- Job: gives weight and straightness to a loose roller that lies on cling film and keeps its end from slipping back.
- A soft sleeve, 9.7 mm in bore before fitting and 13 mm outside, is drawn over its full length and must stay put without glue.
- The roller lies in a hollow 361 mm long. Film is up to 330 mm wide, and fingers need room at the ends to lift the roller out.
- Weight of the finished roller: 100 to 150 g, of which the sleeve is about 20 g.
- Its ends are open to view and to damp hands.
- 60,000 a year.

The weight settles the section. The sleeve needs an outside diameter a little over 9.7 mm, and 10 mm stretches it by 3 per cent, enough to grip. A solid steel bar of 10 mm and 312 mm length would weigh 194 g, too much. A tube with a 1.5 mm wall weighs about 99 g, which puts the roller near 120 g.

A length of 312 mm bears on nearly the whole width of the widest film and leaves about 49 mm of the hollow, shared between the two ends, for fingers.

The material is 304 stainless, because the cut ends stay bare in a damp kitchen. It is stock tube, sawn, deburred and polished. There are no ends to machine, and the smooth surface lets the sleeve slide on over a film of air.

The model, in FreeCAD:

```python
"""Roller core."""

import FreeCAD as App
import Part
from FreeCAD import Vector

ROLLER_LONG = 312
CORE_D = 10
CORE_WALL = 1.5
d = CORE_D
bore = CORE_D - 2 * CORE_WALL
length = ROLLER_LONG

base = Vector(0, 0, -length / 2)
outer = Part.makeCylinder(d / 2, length, base)
inner = Part.makeCylinder(bore / 2, length, base)

result = outer.cut(inner)
Part.show(result)
```
